- Lower shell of a window cleaning robot; carries everything. 50,000 a year.
- Datum: robot's centre on the glass, z up, mm.
- Cover: seam z 31, lobes R69.5 about (0, ±73), waist x ±63; bosses end at z 35, screws (±57.5, ±50), (±22, ±129).
- Gearboxes: 18.8 spigots at (0, ±74); feet z 27 at (-54.9, 94), (7.2, 100.9), (24.1, 60.1), repeated half a turn round.
- Disc seals: 76 across, on the underside, z 14; air enters inside them.
- Duct lid: z 29.6, screws (±20.9, ±48), (±24.7, ±29.5).
- Tank: 78 x 67, 21 rounds at (±49, 0), top z 22.6; screws ±(31, 22); filler (-61.8, 0, 18.2).
- Board: z 20.2, screws (45.5, 44.5), (52, 101), (-9, 129).
- Battery: 24 x 50 at (-42, -82).
- Spray leads: up beside the tank at (±49, 11.7), with plugs up to 9.9 x 3.9.
- Supply wires: two of 1.7, side by side low over the floor, by (55, 29), (48.5, -84), (40, -108).
- Lead bushing: 8 x 7.3 at (0, -141.5, 22.5).
- Rope pin: 5 x 20 along x at (0, -132.3, 38); 700 N toward -y.

The 700 N at the rope pin picks the material: PC-ABS, tougher than plain ABS. Two cheeks hold the pin. Each is 3.3 mm thick there, so it sees 350 / (3.3 x 5) = 21 MPa. They slope down into keels that run to the duct, and cross ribs hand the load to the side walls and screw towers.

So many seats in one piece call for injection moulding. The walls are 2.2 mm, with 0.6° of draft on the ribs and bosses. The duct's walls rise from the floor and stop 1 mm under the lid, which leaves room for a gasket, while the lid rests on its screw bosses. The tank lies in a pocket sunk from below, and the duct passes over it with 5 mm of height.

The cover screws sit in deep wells, open below, so the outside shows none from above. Only the holes for lead, filler and rope pin need slides.

The part in FreeCAD (millimetres):

```python
"""Chassis."""

import math

import FreeCAD as App
import Part
from FreeCAD import Vector

DISC_Y = 74  # both disc axes from the middle; the pads' pile all but touches
WALL = 2.2  # cover and chassis
THIN = 1.7  # inner mouldings
DRAFT = 0.6
PLAY = 0.15  # a side, between mouldings
LOBE_R, LOBE_Y, WAIST = 69.5, 73, 63
SEAM = 31  # where cover and chassis meet
BELLY = 14  # underside of the chassis
FLOOR = BELLY + WALL
BAND_LEAN, BAND_ROUND = 2, 2
LIP_H, LIP_IN = 2, 1  # the cover's lip in the chassis' rebate
BIG, LONG, MID, SMALL = (2.9, 9.5, 5.5, 2.4), (2.6, 10, 4.9, 2.15), (2.6, 8, 4.9, 2.15), (2.2, 6.5, 4.2, 1.8)
PILOT = {BIG: 2.3, LONG: 2.05, MID: 2.05, SMALL: 1.75}
CLEAR = {BIG: 3.2, LONG: 2.9, MID: 2.9, SMALL: 2.5}
BOSS = {BIG: 5.9, LONG: 5.3, MID: 5.3, SMALL: 4.5}
TOWER_WALL, TOWER_FLOOR, HEAD_PLAY = 1.5, 2, 0.8  # sunk screw seats
RIB = 1.2


def corners(x, y):
    return [(x, y), (-x, y), (-x, -y), (x, -y)]


def polar(radius, angle, centre=(0, 0)):
    return (centre[0] + radius * math.cos(math.radians(angle)), centre[1] + radius * math.sin(math.radians(angle)))


SIDE_SCREWS, END_SCREWS, TOWER_TOP = corners(57.5, 50), corners(22, 129), 35  # cover screws, under the pads
COVER_SCREWS = SIDE_SCREWS + END_SCREWS
GEAR_ROOM_R = 22.8
WORM_ROOM_X = -49.9
CASE_FEET, FOOT_Z = [(WORM_ROOM_X - 5, 20), polar(GEAR_ROOM_R + 5, 75), polar(GEAR_ROOM_R + 5, -30)], 27
SPIGOT_D = 18.8
EDGE = 0.4
TANK_W = 78
TANK_L = 67
TANK_ROUND = 8
TANK_TOP = 22.6
SPRAY_X = 49
SPRAY_D = 21
SPRAYS = [(SPRAY_X, 0), (-SPRAY_X, 0)]
NECK_COVE = 1.2
TANK_SCREWS = [(31, 22), (-31, -22)]
FILLER_Z = 18.2
FILLER_L = 7
FILLER_W = 4
FILLER_SEAT = -61.8
PLUG_L = 13
PLUG_W = 8.4
WAY_W = 2.6
WAY_END = 12.5
WAY_SLOT_W, WAY_SLOT_L = 5, 11.5  # passes the spray leads' plug through the pocket's roof
POCKET_GAP, POCKET_WALL = 0.3, 2
POCKET_TOP = TANK_TOP + POCKET_WALL
DUCT_W, DUCT_L, DUCT_R, DUCT_WALL, DUCT_TOP = 30, 119, 31, 2, 28.6
INTAKE_Y, INTAKE_W, INTAKE_L = 52.5, 26, 12
LID_Z = 29.6
DUCT_SCREWS, FAN_SCREWS = corners(20.9, 48), corners(*polar(38.5, 50))
MAIN_Z = 20.2
MAIN_SCREWS = [(45.5, 44.5), (52, 101), (-9, 129)]
BATTERY_AT = (-42, -82)
BATTERY_W = 24
BATTERY_L = 50
CRADLE_H = 10
CRADLE_L = 14
LEAD_Z = 22.5
LEAD_SEAT = -141.5
RELIEF_HOLE = 8
RELIEF_FLATS = 7.3
RELIEF_HEAD = 11
EYE_Y, EYE_Z, EYE_W, EYE_PIN_D, EYE_PIN_L, EYE_TIGHT = -132.3, 38, 10.4, 5, 20, 0.06  # the rope goes round a steel pin between two cheeks of the chassis
CHEEK_T, CHEEK_TOP, CHEEK_FRONT, CHEEK_BACK = 3.8, 43.5, -137.3, -127
KEEL_T, KEEL_TOP, KEEL_KNEE, KNEE_ROUND, KEEL_RING, OUTER_KEEL = 3, 23.6, -106, 6, 24, 14.6  # the cheeks run on as keels, round the bearing to the duct; two more lie beside them
BRACE_Y, BRACE_T, BRACE_TOP = -119, 2.4, 28.4  # cross ribs hand the fall to the side walls and the screw towers
WIRE_FORKS, FORK_GAP, FORK_H = [(55, 29, 0), (48.5, -84, 0), (40, -108, -50)], 4.2, 7  # hold the supply wires


def slope(height, angle=DRAFT):
    return abs(height) * math.tan(math.radians(angle))


def copies(shape, places):
    return [shape.translated(Vector(x, y, 0)) for x, y in places]


def drum(d, z0, z1):
    """A plain round between two heights."""
    return Part.makeCylinder(d / 2, z1 - z0, Vector(0, 0, z0))


def post(d, root, tip):
    """A drafted boss or core pin, d across at its tip."""
    return Part.makeCone(d / 2 + slope(tip - root), d / 2, abs(tip - root), Vector(0, 0, root), Vector(0, 0, tip - root))


def prism(plan, root, tip, draft=DRAFT):
    """Extrudes a plan from the height root to the height tip, narrowing by the draft.

    A plan is a function that gives the wire, shrunk by a distance all round.
    """
    start = plan(0).translated(Vector(0, 0, root))
    if not draft:
        return Part.Face(start).extrude(Vector(0, 0, tip - root))
    end = plan(slope(tip - root, draft)).translated(Vector(0, 0, tip))
    return Part.makeLoft([start, end], True, True)


def loop(*half):
    """A wire of arcs, each through three points, and the same arcs half a turn round; lines close the gaps."""
    arcs = [[Vector(s * x, s * y, 0) for x, y in arc] for s in (1, -1) for arc in half]
    edges = []
    for arc, following in zip(arcs, arcs[1:] + arcs[:1]):
        edges.append(Part.Arc(*arc).toShape())
        if arc[2].distanceToPoint(following[0]) > 1e-6:
            edges.append(Part.makeLine(arc[2], following[0]))
    return Part.Wire(edges)


def round_corners(x, y, r):
    """The two corner arcs at the +y end of a rounded rectangle."""
    k = r * (1 - math.sqrt(0.5))
    return [((x, y - r), (x - k, y - k), (x - r, y)), ((r - x, y), (k - x, y - k), (-x, y - r))]


def oblong(width, length, radius=0, at=(0, 0)):
    def plan(shrink):
        x, y = width / 2 - shrink, length / 2 - shrink
        if radius:
            wire = loop(*round_corners(x, y, radius - shrink))
        else:
            points = corners(x, y)
            wire = Part.makePolygon([Vector(px, py, 0) for px, py in points + points[:1]])
        return wire.translated(Vector(at[0], at[1], 0))

    return plan


def flatted(d, across):
    """A round with two flats."""
    def plan(shrink):
        r, y = d / 2 - shrink, across / 2 - shrink
        x = math.sqrt(r**2 - y**2)
        return loop(((x, -y), (r, 0), (x, y)))

    return plan


def stadium(length, width):
    def plan(shrink):
        x, r = (length - width) / 2, width / 2 - shrink
        return loop(((x, -r), (x + r, 0), (x, r)))

    return plan


def outline(inset=0):
    """The body in plan, at the seam."""
    hollow = (LOBE_Y**2 + WAIST**2 - LOBE_R**2) / (2 * (LOBE_R - WAIST))

    def plan(shrink):
        lobe, waist = LOBE_R - inset - shrink, WAIST - inset - shrink
        x, y = polar(lobe, -math.degrees(math.atan2(LOBE_Y, hollow + WAIST)), (0, LOBE_Y))
        return loop(((x, y), (0, LOBE_Y + lobe), (-x, y)), ((-x, y), (-waist, 0), (-x, -y)))

    return plan


def winged(side, end, radius, hub, wing, cove):
    """A rounded rectangle with a round wing about (hub, 0) on each side, and coves in the necks."""
    centre = (side + cove, math.sqrt((wing + cove) ** 2 - (hub - side - cove) ** 2))
    neck = centre[1]
    sweep = math.degrees(math.atan2(neck, centre[0] - hub))
    mx, my = polar(cove, 180 + sweep / 2, centre)
    tx, ty = polar(cove, 180 + sweep, centre)
    return loop(
        ((side, -neck), (mx, -my), (tx, -ty)),
        ((tx, -ty), (hub + wing, 0), (tx, ty)),
        ((tx, ty), (mx, my), (side, neck)),
        *round_corners(side, end, radius),
    )


def tank_plan(grow=0):
    """The tank, with a round wing over each spray head."""
    cove = max(NECK_COVE - grow, 0.6)

    def plan(shrink):
        g = grow - shrink
        return winged(TANK_W / 2 + g, TANK_L / 2 + g, TANK_ROUND + g, SPRAY_X, SPRAY_D / 2 + g, cove + shrink)

    return plan


def duct_plan(grow=0):
    """The suction duct: from an intake over each disc to the room under the fan."""
    def plan(shrink):
        g = grow - shrink
        return winged(DUCT_W / 2 + g, DUCT_L / 2 + g, 3 + g, 0, DUCT_R + g, 6 - g)

    return plan


def both_drives(points):
    """Places about the disc's axis, for the drive at +y and, half a turn round, the one at -y."""
    return [(s * x, s * (y + DISC_Y)) for s in (1, -1) for x, y in points]


def chassis_hollows():
    """What is sunk into the chassis from below: tank pocket, the ways for the spray heads' leads, and screw wells."""
    hollows = [prism(tank_plan(POCKET_GAP), BELLY, TANK_TOP)]
    hollows += copies(post(BIG[2] + HEAD_PLAY, BELLY, TOWER_TOP - TOWER_FLOOR), COVER_SCREWS)
    hollows += copies(prism(oblong(WAY_W + 0.2, 6, at=(0, WAY_END - 3)), BELLY, TANK_TOP), SPRAYS)
    return hollows


def lead_hole():
    """Seat and hole of the strain relief bushing."""
    place = App.Placement(Vector(0, LEAD_SEAT, LEAD_Z), App.Rotation(Vector(1, 0, 0), 90))
    seat = prism(flatted(RELIEF_HEAD + 0.6, RELIEF_FLATS + 3), 0, 2, 0)
    hole = prism(flatted(RELIEF_HOLE, RELIEF_FLATS), 0, -WALL, 0)
    return [s.transformed(place.toMatrix()) for s in (seat, hole)]


def across_waist(x):
    """The plane across the filler at x; its normal points out of the left side, and its y toward the glass."""
    return App.Placement(Vector(x, 0, FILLER_Z), App.Rotation(Vector(0, 1, 0), Vector(0, 0, -1), Vector(-1, 0, 0), "ZXY"))


def filler_way():
    """The bed of the filler plug's head, and the hole for its stem."""
    bed = prism(oblong(PLUG_L + 0.6, 2 * PLUG_W, PLUG_W / 2, (0, PLUG_W / 2 - 0.3)), 0, 3, 0)
    hole = prism(stadium(FILLER_L + 1, FILLER_W + 1), 0, -3, 0)
    return [s.transformed(across_waist(FILLER_SEAT).toMatrix()) for s in (bed, hole)]


def rope_anchor():
    """Two cheeks that slope down into keels, a ring round the bearing, a brace from wall to wall, and ribs to both screw towers."""
    end, rim, middle = -LOBE_Y - LOBE_R, SEAM - LIP_H - 0.6, (EYE_W + CHEEK_T) / 2
    side = [(end, FLOOR), (end, rim), (end + 3.2, rim), (CHEEK_FRONT, CHEEK_TOP), (CHEEK_BACK, CHEEK_TOP), (KEEL_KNEE, KEEL_TOP), (-DISC_Y, KEEL_TOP), (-DISC_Y, FLOOR)]
    profile = Part.Face(Part.makePolygon([Vector(-EYE_PIN_L, y, z) for y, z in side + side[:1]]))
    profile = profile.extrude(Vector(2 * EYE_PIN_L, 0, 0))
    knee = Vector(0, KEEL_KNEE, KEEL_TOP)
    profile = profile.makeFillet(KNEE_ROUND, [e for e in profile.Edges if e.CenterOfMass.distanceToPoint(knee) < 0.01])
    cheeks = [prism(oblong(CHEEK_T, -DISC_Y - end, at=(s * middle, (end - DISC_Y) / 2)), FLOOR, CHEEK_TOP + 1).common(profile) for s in (1, -1)]
    bearing = Vector(0, -DISC_Y, 0)
    ring = post(KEEL_RING + 2 * KEEL_T - 0.4, FLOOR, KEEL_TOP).translated(bearing)
    anchor = ring.multiFuse(cheeks).removeSplitter()
    anchor = anchor.cut(post(KEEL_RING, KEEL_TOP, FLOOR).translated(bearing))
    ribs = [prism(oblong(2 * LOBE_R, BRACE_T, at=(0, BRACE_Y)), FLOOR, BRACE_TOP)]
    for x, y in END_SCREWS[2:]:
        s = math.copysign(1, x)
        ribs += [
            prism(oblong(KEEL_T, -DUCT_L / 2 - DUCT_WALL / 2 - BRACE_Y, at=(s * OUTER_KEEL, (BRACE_Y - DUCT_L / 2 - DUCT_WALL / 2) / 2)), FLOOR, KEEL_TOP),
            prism(oblong(abs(x) - middle, BRACE_T, at=((x + s * middle) / 2, y)), FLOOR, TOWER_TOP - 0.4),
            prism(oblong(BRACE_T, BRACE_Y - end, at=(x, (BRACE_Y + end) / 2)), FLOOR, BRACE_TOP),
        ]
    anchor = anchor.multiFuse(ribs).removeSplitter()
    return anchor.common(prism(outline(LIP_IN + 0.6), BELLY, CHEEK_TOP + 1, 0))


duct = prism(duct_plan(DUCT_WALL + 0.1), FLOOR, DUCT_TOP).cut(prism(duct_plan(), DUCT_TOP, FLOOR))

chassis = prism(outline(), SEAM, BELLY, BAND_LEAN)
chassis = chassis.makeFillet(BAND_ROUND, [e for e in chassis.Edges if abs(e.CenterOfMass.z - BELLY) < 0.01])
chassis = chassis.cut(prism(outline(WALL), SEAM, FLOOR, BAND_LEAN))
chassis = chassis.cut(prism(outline(LIP_IN), SEAM, SEAM - LIP_H, 0))

pocket = prism(tank_plan(POCKET_GAP + POCKET_WALL), FLOOR, POCKET_TOP)
pocket = pocket.multiFuse(copies(prism(oblong(WAY_SLOT_W + 2 * THIN, 6, 1, (0, WAY_END + THIN - 3)), FLOOR, POCKET_TOP), SPRAYS)).removeSplitter()
pocket = pocket.common(prism(outline(WALL / 2), SEAM, BELLY, BAND_LEAN))
chassis = chassis.multiFuse([pocket, duct, rope_anchor()]).removeSplitter()

# Bosses: cover, gearboxes, duct lid, fan, tank, main board
added = copies(post(BIG[2] + HEAD_PLAY + 2 * TOWER_WALL, FLOOR, TOWER_TOP), COVER_SCREWS)
bosses = [(both_drives(CASE_FEET), BIG, FLOOR, FOOT_Z), (DUCT_SCREWS, MID, FLOOR, LID_Z), (FAN_SCREWS, LONG, POCKET_TOP, LID_Z), (MAIN_SCREWS, SMALL, FLOOR, MAIN_Z)]
for places, screw, root, top in bosses:
    added += copies(post(BOSS[screw], root, top), places)
added += copies(post(BOSS[LONG], POCKET_TOP, LID_Z), TANK_SCREWS)
for x, y in DUCT_SCREWS:
    added.append(prism(oblong(3, RIB + 0.3, at=(math.copysign(DUCT_W / 2 + DUCT_WALL + 0.8, x), y)), FLOOR, DUCT_TOP - 2))

# Battery cradle and forks for the wires
for s in (1, -1):
    added += copies(prism(oblong(THIN, 2 * CRADLE_L, at=(s * (BATTERY_W / 2 + PLAY + THIN / 2), 0)), FLOOR, FLOOR + CRADLE_H), [BATTERY_AT])
    added += copies(prism(oblong(CRADLE_L, THIN, at=(0, s * (BATTERY_L / 2 + PLAY + THIN / 2))), FLOOR, FLOOR + CRADLE_H), [BATTERY_AT])
for x, y, angle in WIRE_FORKS:
    for s in (1, -1):
        prong = prism(oblong(RIB + 0.3, 5, at=(s * (FORK_GAP + RIB + 0.3) / 2, 0)), FLOOR, FLOOR + FORK_H)
        added.append(prong.rotated(Vector(0, 0, 0), Vector(0, 0, 1), angle).translated(Vector(x, y, 0)))
chassis = chassis.multiFuse(added).removeSplitter()

# Hollows and holes
holes = chassis_hollows() + lead_hole() + filler_way()
eye_r, eye_mouth = (EYE_PIN_D - EYE_TIGHT) / 2, EYE_W / 2 + CHEEK_T - 0.15
holes.append(Part.makeCylinder(eye_r, EYE_PIN_L, Vector(-EYE_PIN_L / 2, EYE_Y, EYE_Z), Vector(1, 0, 0)))
holes.append(Part.makeCone(eye_r, eye_r + EDGE, EDGE, Vector(eye_mouth - EDGE, EYE_Y, EYE_Z), Vector(1, 0, 0)))
for places, screw, root, top in bosses:
    holes += copies(post(PILOT[screw] - 0.1, top, max(root - 1.4, top - screw[1]) if top - root < 6 else root + 0.4), places)
holes += copies(post(PILOT[LONG] - 0.1, TANK_TOP, LID_Z), TANK_SCREWS)
holes += copies(drum(CLEAR[BIG], TOWER_TOP - TOWER_FLOOR, TOWER_TOP), COVER_SCREWS)
holes += copies(drum(SPIGOT_D + 2 * PLAY, BELLY, FLOOR), [(0, DISC_Y), (0, -DISC_Y)])
holes += copies(prism(oblong(WAY_SLOT_W, WAY_SLOT_L, 0.8, (0, WAY_END - WAY_SLOT_L / 2)), TANK_TOP, POCKET_TOP, 0), SPRAYS)
for s in (1, -1):
    holes.append(prism(oblong(INTAKE_W, INTAKE_L, 2, (0, s * INTAKE_Y)), BELLY, FLOOR, 0))

result = chassis.cut(holes).removeSplitter()
Part.show(result)
```
